- Joins a robot's forearm to the reducer that rolls its wrist. Datum: the forearm's front face, on the roll axis.
- Forearm: 158 mm across, register bore 116 mm and 6 mm deep, eight M6 threads on a 142 mm circle, the first 22.5° from the vertical.
- Reducer: flange seat 65 mm ahead. Body 90 mm across, reaching 27.5 mm back; flange 115 mm, with twelve M4 screws on a 102 mm circle, the first 15° from the vertical.
- A 124 mm flange turns from 84 to 102 mm ahead; a wider fork turns beyond 102 mm.
- A hose guide lies on a flat 77 mm above the axis, with an M6 screw 28 mm ahead.
- A zeroing gauge with an M8 thread seats 70 mm to the right, 90 mm ahead.
- Bending up to 800 N m, roll torque up to 137 N m.
- 5 to 55 °C, weld spatter. 200 a year.

This is a thick ring with everything on one axis, so it is cast in sand as a ring of A356 and turned all over. Both registers can then be cut true to each other.

A 115.9 mm spigot, 4 mm long, enters the forearm. The reducer's body sits in a 90 mm bore for 18 mm; behind that the bore opens to 106 mm to save weight. In front, a 127 mm skirt covers the turning flange with 1.5 mm of room all round, and ends at 100 mm, 2 mm short of the fork.

The eight M6 screws go in from the front, in 11 mm channels that break out through the tapering outside. At 800 N m the most loaded one takes 4 × 800 / (8 × 0.142) = 2.8 kN, well below an M6's preload. The guide's flat and the gauge's seat are milled afterwards.

The part in FreeCAD (millimetres):

```python
"""Wrist housing. The origin is on the roll axis at the forearm's front face; z points ahead and y up."""

import math
import FreeCAD as App
import Part
from FreeCAD import Vector

EDGE = 0.5
PLAY = 0.04
WIDE = 0.06
PITCH = {3: 0.5, 4: 0.7, 5: 0.8, 6: 1, 8: 1.25, 10: 1.5, 12: 1.75}
CLEAR = {3: 3.4, 4: 4.5, 5: 5.5, 6: 6.6, 8: 9, 10: 11}
SINK = {3: 6, 4: 7.5, 5: 9.5, 6: 11, 8: 14.5, 10: 17.5}
X, Y, Z, ORIGIN = Vector(1, 0, 0), Vector(0, 1, 0), Vector(0, 0, 1), Vector(0, 0, 0)


def circle_of(z, diameter, count, start=0):
    """Points round the z axis at the height z."""
    angles = [math.radians(start + k * 360 / count) for k in range(count)]
    return [Vector(diameter / 2 * math.cos(a), diameter / 2 * math.sin(a), z) for a in angles]


def drilled(out, points, d, depth):
    return [Part.makeCylinder(d / 2, depth, p, out * -1) for p in points]


def tapped(out, points, d, depth):
    """A blind thread of that depth, with its deeper drilled hole."""
    pitch = PITCH[d]
    return drilled(out, points, d, depth) + drilled(out, points, d - pitch, depth + 3 * pitch)


def faced(out, points, d, above):
    """A round floor at the points, cleared to the height above."""
    return [Part.makeCylinder(d / 2, above, p, out) for p in points]


WAVE_25_BODY, WAVE_25_CIRCLE, WAVE_25_COUNT, WAVE_25_SCREW = 90, 102, 12, 4
GAUGE, GAUGE_REACH, GAUGE_SPOT = 8, 8, 17.5  # a gauge cartridge's thread, the way from its seat to the next link, and its spot face

PILOT = 4
NOSE = 340
NOSE_D = 158
NOSE_BORE = 116
NOSE_CIRCLE = 142
GUIDE_SEAT, GUIDE_FEET = 77, (316, 368)  # the guide sleeve lies on a flat along arm and wrist housing, with a screw in each
A4_SEAT, HOUSING_L, HOUSING_END_D, SKIRT_BORE, HOUSING_GRIP = 65, 100, 142, 127, 58
PILOT_R = (NOSE_BORE - PLAY - WIDE) / 2
BODY_R = WAVE_25_BODY / 2

# half sections (radius, z), both with z rising
OUTSIDE = [
    (PILOT_R - EDGE, -PILOT),
    (PILOT_R, -PILOT + EDGE),
    (PILOT_R, 0),
    (NOSE_D / 2 - EDGE, 0),
    (NOSE_D / 2, EDGE),
    (NOSE_D / 2, 30),
    (HOUSING_END_D / 2, HOUSING_L - 1),
    (HOUSING_END_D / 2 - 1, HOUSING_L),
]
INSIDE = [
    (106 / 2 + EDGE, -PILOT),
    (106 / 2, -PILOT + EDGE),
    (106 / 2, A4_SEAT - 18),
    (BODY_R + EDGE, A4_SEAT - 18),
    (BODY_R, A4_SEAT - 18 + EDGE),
    (BODY_R, A4_SEAT - EDGE),
    (BODY_R + EDGE, A4_SEAT),
    (SKIRT_BORE / 2, A4_SEAT),
    (SKIRT_BORE / 2, HOUSING_L - EDGE),
    (SKIRT_BORE / 2 + EDGE, HOUSING_L),
]

HOUSING_SCREWS = circle_of(HOUSING_GRIP, NOSE_CIRCLE, 8, 22.5)
CASE_RING = circle_of(A4_SEAT, WAVE_25_CIRCLE, WAVE_25_COUNT, 180 / WAVE_25_COUNT)
FORK_FLANGE_D = SKIRT_BORE - 3
A4_GAUGE = Vector(-FORK_FLANGE_D / 2 - GAUGE_REACH, 0, 90)  # on the right side

# flange screws
HOUSING_FRONT = faced(Z, HOUSING_SCREWS, SINK[6], HOUSING_L - HOUSING_GRIP)
HOUSING_FRONT += drilled(Z, HOUSING_SCREWS, CLEAR[6], HOUSING_GRIP)

HOUSING_DRILLING = tapped(Z, CASE_RING, WAVE_25_SCREW, 9)

# guide seat
HOUSING_ABOVE = [Part.makeBox(48, 3, 72, Vector(-24, GUIDE_SEAT, 24 - 36))]
HOUSING_ABOVE += tapped(Y, [Vector(0, GUIDE_SEAT, GUIDE_FEET[1] - NOSE)], 6, 14)

# gauge seat
HOUSING_RIGHT = faced(X * -1, [A4_GAUGE], GAUGE_SPOT, 4)
HOUSING_RIGHT += drilled(X * -1, [A4_GAUGE], GAUGE, 8)

section = [Vector(r, 0, z) for r, z in OUTSIDE + INSIDE[::-1]]
profile = Part.Face(Part.makePolygon(section + section[:1]))
housing = profile.revolve(ORIGIN, Z, 360)
for cutter in HOUSING_FRONT + HOUSING_ABOVE + HOUSING_RIGHT + HOUSING_DRILLING:
    housing = housing.cut(cutter)

result = housing.removeSplitter()
Part.show(result)
```
